Needed: 80 housings a year that carry the sprocket shaft of a rubber-tracked vehicle through mud and water. Measured outward from the outer face of the 4 mm hull wall, two taper roller bearings 35 x 72 x 18.25 have their outer rings at 1.75 to 20 mm and 50 to 68.25 mm, and a 45 x 72 x 8 shaft seal lies beyond them; the sprocket's hub starts at 88 mm, and the belt pulls with 2.24 kN at 98 mm. The wall has an 85.5 mm hole, a reducer behind it has an 85 mm recess 6 mm deep, and six M8 screws on a 124 mm circle reach from outside into that reducer. No water may pass into the hull.

Bearings, seal and reducer must share one axis, so this is a turned piece, in C45. A spigot of 84.96 mm passes the wall and enters the reducer's recess by 4 mm, which centres the two on each other and not on the laser-cut hole.

Both outer rings seat against a middle land with a 64 mm bore, 30 mm long. Each is pressed in from its own end, and the outer bore simply runs on to take the seal, which has the same 72 mm outside. Two chuckings do all the turning.

The barrel is 94 mm across and ends at 82 mm, 6 mm short of the hub. Its 11 mm wall sees under 5 MPa from the belt's pull. The flange is 150 mm across and 12 mm thick. An O-ring groove, 136 to 144 mm, lies outside the screws in its inner face and seals the wall; the screws themselves need sealing washers.

The model, in FreeCAD:

```python
"""Drive housing. z runs outward along the shaft from the vehicle's middle, so the hull wall's outer face lies at z = 212."""

import math
import FreeCAD as App
import Part
from FreeCAD import Vector

HULL_HALF = 212
TAPER_BEARING, TAPER_ZS = (35, 72, 18.25), (213.75, 262)
DRIVE_PILOT, DRIVE_PCD, DRIVE_FLANGE, DRIVE_END = 85, 124, 224, 294
TIGHT = 0.04
CLEAR = {3: 3.4, 4: 4.5, 5: 5.5, 6: 6.6, 8: 9, 10: 11, 12: 13, 16: 17.5}


def polar(r, angle):
    return (r * math.cos(math.radians(angle)), r * math.sin(math.radians(angle)))


def ring(pcd, count, start=0):
    return [polar(pcd / 2, start + k * 360 / count) for k in range(count)]


def section(profile):
    """Half section (radius, z) of a round piece."""
    points = [Vector(r, 0, z) for r, z in profile]
    return Part.Face(Part.makePolygon(points + points[:1]))


def revolved(profile):
    return section(profile).revolve(Vector(0, 0, 0), Vector(0, 0, 1), 360)


def holes(d, points):
    """Holes at these points, through all."""
    return [Part.makeCylinder(d / 2, 2000, Vector(x, y, -1000)) for x, y in points]


CUP_R = (TAPER_BEARING[1] - TIGHT) / 2
HOUSING_PROFILE = [(36.8, 204), (41.7, 204), (DRIVE_PILOT / 2 - 0.02, 204.8), (DRIVE_PILOT / 2 - 0.02, HULL_HALF), (75, HULL_HALF), (75, DRIVE_FLANGE - 1), (74, DRIVE_FLANGE),
                   (49, DRIVE_FLANGE), (47, DRIVE_FLANGE + 2), (47, DRIVE_END - 1), (46, DRIVE_END), (36.8, DRIVE_END), (CUP_R, DRIVE_END - 0.8), (CUP_R, TAPER_ZS[1]), (32, TAPER_ZS[1]),
                   (32, TAPER_ZS[0] + TAPER_BEARING[2]), (CUP_R, TAPER_ZS[0] + TAPER_BEARING[2]), (CUP_R, 204.8)]
FLANGE_GROOVE = (136, 144, 1.9)  # O-ring 138 x 2.5, outside the screws


def make_drive_housing():
    piece = revolved(HOUSING_PROFILE)
    inner, outer, depth = FLANGE_GROOVE
    groove = revolved([(inner / 2, HULL_HALF), (outer / 2, HULL_HALF), (outer / 2, HULL_HALF + depth), (inner / 2, HULL_HALF + depth)])
    piece = piece.cut(groove)
    return piece.cut(holes(CLEAR[8], ring(DRIVE_PCD, 6, 30)))


result = make_drive_housing()
Part.show(result)
```
